- Needed: 1,200 a year of a part that ties one end of an electronics case down onto a drone's arm.
- The arm is a round tube, 35 mm across. Its axis is the datum.
- The case stands on the tube's crest. Its flat sides are 35 mm apart and run from 17.5 to 34 mm above the axis.
- In each side is an M3 thread, 22.5 mm above the axis. The solid wall round it is 12 mm long.
- The tube's far ends are already closed off at assembly, so the part can't be threaded on along the tube.
- The case weighs under 0.2 kg with its contents, and sees three times gravity.
- Spray, rain and vibration.

Tube and case are equally wide, so a plain U fits both: a half circle under the tube and two straight, parallel legs. It pushes on from below without being spread, which suits a tube whose ends are closed.

I cut it as a flat strip from 5052 sheet, form it round a 17.5 mm inside radius and anodise it. The alloy takes that gentle bend easily.

The strip is 1.5 mm thick and 10 mm wide, inside the 12 mm of solid wall. Each leg has one 3.4 mm hole for its M3 screw and ends 5 mm above the hole's centre, below the top of the case.

The load doesn't set the size. The case pulls with about 6 N at most, and the two legs have 20 mm² beside their holes, so the stress is about 0.3 MPa. The width is there to seat the screw heads.

The model, in build123d:

```python
"""Case strap."""

from build123d import *

CLEAR = {3: 3.4, 4: 4.5, 5: 5.5}  # clearance holes, ISO 273 medium
TUBE_D = 35
STRAP_W = 10
STRAP_T = 1.5
STRAP_SCREW_Z = 22.5
STRAP_TOP = 27.5
ALONG_X = Rot(0, 90, 0)

radius = (TUBE_D + STRAP_T) / 2
with BuildPart() as strap:
    with BuildSketch(Plane.XZ):
        with BuildLine():
            Line((-radius, STRAP_TOP), (-radius, 0))
            ThreePointArc((-radius, 0), (0, -radius), (radius, 0))
            Line((radius, 0), (radius, STRAP_TOP))
        trace(line_width=STRAP_T)
    extrude(amount=STRAP_W / 2, both=True)
    with Locations(Pos(0, 0, STRAP_SCREW_Z) * ALONG_X):
        Hole(CLEAR[3] / 2)

result = strap.part
```
